An oil damper is the open stop of a vacuum circuit breaker, so its height sets the gap between the open contacts. A packing piece under its foot corrects that height.

- The gap must be 11 mm, within 1 mm. Raising the damper by 1 mm changes it by 0.58 mm.
- Damper: its foot is 40 x 66 mm. A 30 mm body goes down through the middle, and two M6 screws stand 25 mm either side of it, along the 66 mm.
- It stands on a flat steel shelf, 50 mm wide, in line with the foot's 40 mm side. The shelf is open at one side.
- The fitter changes the piece with the screws slackened, not removed, and the damper left in place.
- Each opening presses on it with a mean of 5.6 kN.
- Indoor air; 500 a year.

The damper stays where it is, so the shim has to come in sideways. It is a fork: three slots, all open at one edge, pass the body and the two screws. They are 31 and 6.6 mm wide, for a body of 30 mm and M6 screws.

The thickness is 1 mm. That moves the contact gap by 0.58 mm, a fine enough step for a tolerance of 1 mm either way.

At the closed end the shim runs 12 mm past the foot. This also brings it 7 mm past the edge of the shelf, where fingers or pliers can take hold. A shim of the foot's own size would lie hidden under it.

About 1,310 mm² of the foot still rests on metal, so the opening blow presses with 5,600 / 1,310 = 4 MPa. Mild steel sheet is ample for that. It is laser-cut, tumbled and zinc plated.

The model, in build123d:

```python
"""Damper shim."""

from build123d import *

SIDES = (-1, 1)
CLEAR = {3: 3.4, 4: 4.5, 5: 5.5, 6: 6.6, 8: 9, 10: 11, 12: 13.5, 16: 17.5}  # ISO 273
SHIM_T = 1
SHIM_GRIP = 12
DAMPER_D = 30
DAMPER_FOOT = (40, 66)
DAMPER_SCREW_Y = 25

width, length = DAMPER_FOOT
with BuildPart() as shim:
    with BuildSketch():
        with Locations((-SHIM_GRIP / 2, 0)):
            RectangleRounded(width + SHIM_GRIP, length, 3)
        for y, slot in ((0, DAMPER_D + 1), *((side * DAMPER_SCREW_Y, CLEAR[6]) for side in SIDES)):
            with Locations((width / 2, y)):
                SlotCenterToCenter(width, slot, mode=Mode.SUBTRACT)
    extrude(amount=SHIM_T)

result = shim.part
```
